Please detail the holder for a rubber bumper along the flanks of a greenhouse robot. Each flank has three lengths in a row at 524 mm pitch. The middle one sits on a removable door 512 mm wide and must come off with it. All six are to be alike, 240 a year.

The bumper is a bought profile, 28 high. Its foot is 21.8 wide and 4 thick, above a neck 20.4 wide. A groove along the middle of the foot, 9.2 wide and 3.7 deep, is there for screw heads. The rubber is pressed or slid in and must stay put when plants or people brush it.

It is fixed to 1.5 mm steel sheet with 4.2 tapping screws, whose heads are 8 across and 3.5 high. Pesticide mist reaches it.

The foot asks for a shallow C with lips. The aluminium track is 25 wide, so the 28 mm rubber hides it, and 7 deep with 1.5 mm walls. Inside it is 22 wide. The lips close to 20.6, so they hold the foot by 0.6 mm on each side, while soft rubber still snaps past. A screw head ends 3.5 mm above the track's floor, inside the 3.7 mm groove.

Extruded track comes in bars, so the work is one saw cut and three holes. The length is 512, the door's own width; at 524 pitch that leaves 12 mm between neighbours, and the door lifts away without touching them. Three 4.5 mm holes at 0 and ±180 mm hold it. Anodising protects 6063 from the mist.

CAD program (FreeCAD, mm):

```python
"""Side track."""

import FreeCAD as App
import Part
from FreeCAD import Vector

BASE_L = 1600
TRACK_H, TRACK_D, TRACK_WALL, TRACK_BARB, TRACK_SHORT = 25, 7, 1.5, 0.7, 20
SIDE_TRACK_SCREWS = (-180, 0, 180)
SIDE_TRACK_PITCH = 524
CLEAR = {3: 3.4, 4: 4.5, 4.2: 4.5, 4.8: 5.2, 5: 5.5, 6: 6.6, 8: 9, 10: 10.5, 12: 13.5}


def track_section():
    """Of the bumper's track, as (across, outward)."""
    h, inner = TRACK_H / 2, TRACK_H / 2 - TRACK_WALL
    half = [(h, 0), (h, TRACK_D), (inner, TRACK_D), (inner - TRACK_BARB, TRACK_D - 1), (inner - TRACK_BARB, TRACK_D - TRACK_WALL), (inner, TRACK_D - TRACK_WALL), (inner, TRACK_WALL)]
    return half + [(-u, v) for u, v in half[::-1]]


SIDE_TRACK_L = BASE_L - 2 * (TRACK_SHORT + SIDE_TRACK_PITCH)

points = [Vector(-SIDE_TRACK_L / 2, u, v) for u, v in track_section()]
profile = Part.Face(Part.makePolygon(points + points[:1]))
track = profile.extrude(Vector(SIDE_TRACK_L, 0, 0))
holes = [Part.makeCylinder(CLEAR[4.2] / 2, TRACK_WALL, Vector(u, 0, 0)) for u in SIDE_TRACK_SCREWS]

result = track.cut(holes)
Part.show(result)
```
